This part closes the bottom of a microwave oven's cooking space and carries its turntable. Datum: floor level, at the turntable's axis in the middle of the space.

- The space is 340 mm wide and 365 deep, between sheet walls at the sides and sheet plates at front and rear, all to be joined tightly to the floor.
- Three rollers, 14 mm in diameter and 6 wide, run at a radius of 100. The glass plate on them has its underside 9 mm above the datum.
- The rollers' carrier is a ring with a 38.6 mm bore, 4 mm thick, its mid-plane 2 mm above the datum. The floor must centre it and let it lift off.
- A drive neck of 11 mm diameter comes up through the axis from a motor hung below. Spills must not run down to it.
- Load: 40 N on the glass plate, which itself weighs 9 N, so 49 N on the rollers. Steam, fat and wiping.
- 100,000 a year.

Rollers of 14 mm under a plate 9 mm up have to run 5 mm below floor level, so the floor gets a round, sunken track. It is flat out to a radius of 110, which leaves 7 mm outside the rollers, and then slopes up to the floor.

In the middle the sheet rises again into a hump, 8 mm above the track and so 3 above the floor. The neck's 12 mm hole is in its top, and a spill has to stand 3 mm deep over the whole floor before it reaches the motor. The hump's flank also centres the carrier's 38.6 mm bore, with about half a millimetre of play, and its slope lets the ring lift off.

All this is one drawing in 0.6 mm low-carbon steel: blanked, drawn, trimmed and pierced. A 12 mm rim turned down all round gives the laps for spot welding to walls and plates. Edges and corners are rounded for drawing. Against the walls and plates this leaves a gutter 3 mm wide and deep all round, and at each corner an opening of about 8 mm² through which a spill would run down; spot welds don't seal the laps either. It is powder coated after welding, and then a bead of food-grade silicone sealant for 300 °C must fill the gutter and the corners, which also lets the cloth pass.

The model, in FreeCAD:

```python
"""Cavity floor. The origin is on the turntable's axis at the track's upper face, 5 mm below floor level; z points up."""

import math

import FreeCAD as App
import Part
from FreeCAD import Vector

THIN = 0.6
DRAW_R = 2.5
CAVITY_W = 340
CAVITY_D = 365
CAVITY_R = 6
LAP = 12
TRACK_R = 112
TRACK_DEPTH = 5
COUPLER_D = 11
HUMP_H = 8
HUMP_R = (15, 25)


def section(points, t, r):
    """The section of bent sheet whose middle runs through the points."""
    bend = r + t / 2
    edges = []
    # out along one face of the sheet, and back along the other
    for path in (points, points[::-1]):
        path = [Vector(x, 0, z) for x, z in path]
        ways = [(b - a).normalize() for a, b in zip(path, path[1:])]
        left = [Vector(-way.z, 0, way.x) for way in ways]

        start = path[0] + left[0] * (t / 2)
        if edges:
            edges.append(Part.makeLine(last, start))
        last = start

        for i, corner in enumerate(path[1:-1]):
            turn = math.copysign(1, ways[i + 1].cross(ways[i]).y)
            middle = (left[i] + left[i + 1]).normalize()
            centre = corner + middle * (turn * bend / middle.dot(left[i]))
            reach = t / 2 - turn * bend
            a, b, c = (centre + n * reach for n in (left[i], middle, left[i + 1]))
            edges.append(Part.makeLine(last, a))
            edges.append(Part.Arc(a, b, c).toShape())
            last = c

        end = path[-1] + left[-1] * (t / 2)
        edges.append(Part.makeLine(last, end))
        last = end
    edges.append(Part.makeLine(last, edges[0].Vertexes[0].Point))
    return Part.Face(Part.Wire(edges))


def pan(w, h, rim, corner, t):
    """A drawn pan, by its outside; the rim rises along z."""
    block = Part.makeBox(w, h, rim, Vector(-w / 2, -h / 2, 0))
    uprights = [e for e in block.Edges if e.BoundBox.ZLength > rim / 2]
    block = block.makeFillet(corner, uprights)
    bottom = min(block.Faces, key=lambda f: f.CenterOfMass.z)
    block = block.makeFillet(DRAW_R + t, bottom.Edges)
    top = max(block.Faces, key=lambda f: f.CenterOfMass.z)
    return block.makeThickness([top], -t, 0.0001, True)


def floor_form(rim=LAP):
    floor = (
        pan(CAVITY_W, CAVITY_D, rim, CAVITY_R, THIN)
        .rotated(Vector(0, 0, 0), Vector(1, 0, 0), 180)
        .translated(Vector(0, 0, TRACK_DEPTH))
        .cut(Part.makeCylinder(TRACK_R + 20, 4 * TRACK_DEPTH, Vector(0, 0, -2 * TRACK_DEPTH)))
    )
    # the rollers' track, round a hump that stands above the floor and keeps spills off the motor
    profile = (0, HUMP_H), (HUMP_R[0], HUMP_H), (HUMP_R[1], 0), (TRACK_R, 0), (TRACK_R + 12, TRACK_DEPTH), (TRACK_R + 21, TRACK_DEPTH)
    track = section([(r, z - THIN / 2) for r, z in profile], THIN, 8).revolve(Vector(0, 0, 0), Vector(0, 0, 1), 360)
    return floor.fuse(track).removeSplitter()


coupler_hole = Part.makeCylinder((COUPLER_D + 1) / 2, 12, Vector(0, 0, HUMP_H - 6))
floor = floor_form().cut(coupler_hole)

result = floor
Part.show(result)
```
